- First gear on the motor of a small kitchen appliance.
- Motor shaft: 4 mm across, with a flat 1.5 mm from its centre along the top 7 mm. z 0 is where the flat begins.
- It drives a nylon wheel: 42 teeth, module 0.8, 20° pressure angle, profile shift −0.3, teeth from z 0.5 to 6, axis 22.4 mm away. The reduction is 3 to 1.
- A fixed tube, 7.5 mm across, ends at z 7.7 over the shaft and may serve as an end stop. The motor's collar is at z −0.8.
- 750 rpm, 0.1 N m; the motor starts in either direction and rebounds when stalled.
- Greased, warm from the motor, no access after assembly.
- Tooth faces up to 8 mm can be made.
- 200,000 a year.

A 3 to 1 step from a 42-tooth wheel means 14 teeth. A standard 20° gear that small would be undercut at the root, so the teeth are shifted outwards by 0.3, which also matches the wheel's −0.3 at this centre distance.

Acetal runs quietly against nylon and springs enough for a press fit. The bore copies the shaft's D shape, 0.08 mm tight across the diameter. The flat takes the reversing torque, so the grip only has to hold the gear in place. If it creeps up, the fixed tube stops it after 0.7 mm.

The face is 7 mm, the length of the flat, and covers the wheel's teeth with 0.5 mm to spare below and 1 mm above. Tooth load is 0.1 / 0.0056 = 18 N. Between bore and tooth roots 2.9 mm remain, so the gear is a plain solid moulding.

The part in FreeCAD (millimetres):

```python
"""Pinion."""

from math import acos, cos, degrees, pi, radians, sin, sqrt, tan

import FreeCAD as App
import Part
from FreeCAD import Vector

PINION_TEETH = 14
FAST_M = 0.8
SHIFT = 0.3
BACKLASH = 0.15
ROTOR_D = 4
ROTOR_FLAT = 1.5
PINION_H = 7
GRIP = 0.08


def polar(r, angle):
    return Vector(r * cos(radians(angle)), r * sin(radians(angle)), 0)


def spline(points):
    curve = Part.BSplineCurve()
    curve.interpolate(points)
    return curve.toShape()


def teeth(module, count, shift):
    """A 20 degree involute gear with round roots and a tooth on +x."""
    pitch, press = module * count / 2, radians(20)
    base, root = pitch * cos(press), pitch - module * (1.25 - shift)
    radii = [root + module * (0.25 + k * 0.4) for k in range(6)]  # up the flank, to the tip

    def half(r):
        roll = acos(min(base / r, 1))
        return degrees((pi / 2 + 2 * shift * tan(press) - BACKLASH / 2) / count + tan(press) - press - tan(roll) + roll)

    edges = []
    for at in (k * 360 / count for k in range(count)):
        up, down = ([polar(r, at + side * half(r)) for r in radii] for side in (-1, 1))
        following = polar(radii[0], at + 360 / count - half(radii[0]))
        edges += [
            spline(up),
            Part.LineSegment(up[-1], down[-1]).toShape(),
            spline(down[::-1]),
            Part.Arc(down[0], polar(root, at + 180 / count), following).toShape(),
        ]
    return Part.Face(Part.Wire(edges))


def flatted(d, flat):
    y = sqrt((d / 2) ** 2 - flat**2)
    low, high = Vector(flat, -y, 0), Vector(flat, y, 0)
    arc = Part.Arc(high, Vector(-d / 2, 0, 0), low)
    return Part.Face(Part.Wire([arc.toShape(), Part.LineSegment(low, high).toShape()]))


height = Vector(0, 0, PINION_H)
pinion = (
    teeth(FAST_M, PINION_TEETH, SHIFT)
    .extrude(height)
    .cut(flatted(ROTOR_D - GRIP, ROTOR_FLAT - GRIP / 2).extrude(height))
)

result = pinion
Part.show(result)
```
